Four sprung steel fingers have to be squeezed together as a piston drives them down, and this part does the squeezing. Heights are from the open finger tips, which must stand clear below it and are 4.4 mm across. Each finger has a cam that has to move 0.75 mm inward within 1.8 mm of travel; closed, the cams form a rim 5.2 mm in diameter at height 5.9 mm, and their slope will be cut to suit. Open, they span 6.7 mm. The part screws into an M10 × 0.5 thread, 5 mm deep, in a body whose end face is at 10.5 mm, and at assembly it must pass a bore of 12.97 mm. The push is up to 30 N. No lubricant is allowed, friction may reach 0.4, and the fingers must let go unaided. Plan for 400 a year.

Two needs each set a least cone angle. Moving a cam 0.75 mm in 1.8 mm of travel takes at least 22.6° from the axis. Letting go dry at a friction of 0.4 takes at least 21.8°. At 25° the cone meets both and releases up to a friction of 0.47.

Steel fingers rub here without oil, so the part is 420 stainless: turned and milled soft, hardened, and then ground in the cone. The cone opens from a 4.6 mm mouth, just over the tips, to a 7.2 mm bore that clears the open cams.

The lower face is at 5 mm, which leaves the tips exposed. The outside tapers from 12.6 to 10.5 mm; 12.6 mm passes the 12.97 mm bore even if the thread sits slightly off centre. Two flats 11 mm apart take a spanner. At the thread relief the wall is 1 mm, and 30 N over 26 mm² is about 1 MPa.

CAD program (FreeCAD, mm):

```python
"""Nose. Its inner cone bends the fingers together; its two flats take an 11 mm spanner."""

import math
import FreeCAD as App
import Part
from FreeCAD import Vector

M10F = (10, 0.5)
BREAK = 0.4
HOUSING_Z0 = 10.5
CAP_FLATS = 11
NOSE_Z = 5
NOSE_TIP_D = 10.5
NOSE_TAPER = 4.5
NOSE_D = 12.6  # passes the 12.97 mm bore as hardened and as its thread centres it
NOSE_SPIGOT = 4.2
RELIEF_D = 9.2
RELIEF_W = 1.2
STROKE = 1.8
CONE_ANGLE, NOSE_BORE, NOSE_MOUTH = 25, 7.2, 4.6  # runs dry, and does not lock itself under a friction of 0.46
SLIT_W = 0.6
JAW_GAP = 2  # the wider of the two gaps that part the open fingers; SLIT_W is the other
CAM_R = 2.6
CAM_Z = 7.8
ROOT_Z = 27.5
FINGER_BEND = math.degrees(math.hypot(SLIT_W, JAW_GAP) / 2 / ROOT_Z)
CAM_SEAT_Z = CAM_Z - STROKE - CAM_R * math.sin(math.radians(FINGER_BEND))
CONE_Z0, CONE_Z1 = (CAM_SEAT_Z + (d / 2 - CAM_R) / math.tan(math.radians(CONE_ANGLE)) for d in (NOSE_MOUTH, NOSE_BORE))


def half_section(*points):
    """The half section of a round piece about Z, from (diameter, z) corners."""
    corners = [Vector(d / 2, 0, z) for d, z in points]
    return Part.Face(Part.makePolygon(corners + corners[:1]))


def beyond_flats(across_flats, height, z=0):
    """What two spanner flats, facing +X and -X, take off a round piece."""
    return [Part.makeBox(across_flats, 2 * across_flats, height, Vector(x, -across_flats, z))
            for x in (across_flats / 2, -1.5 * across_flats)]


d, z, top = M10F[0], HOUSING_Z0, HOUSING_Z0 + NOSE_SPIGOT
section = half_section((NOSE_MOUTH, NOSE_Z), (NOSE_TIP_D, NOSE_Z), (NOSE_D, NOSE_Z + NOSE_TAPER), (NOSE_D, z), (RELIEF_D, z), (RELIEF_D, z + RELIEF_W),
                       (d, z + RELIEF_W), (d, top - 0.5), (d - 1, top),
                       (NOSE_BORE + 2 * BREAK, top), (NOSE_BORE, top - BREAK), (NOSE_BORE, CONE_Z1), (NOSE_MOUTH, CONE_Z0))
nose = section.revolve(Vector(0, 0, 0), Vector(0, 0, 1), 360)
nose = nose.cut(beyond_flats(CAP_FLATS, NOSE_TAPER, NOSE_Z))

result = nose
Part.show(result)
```
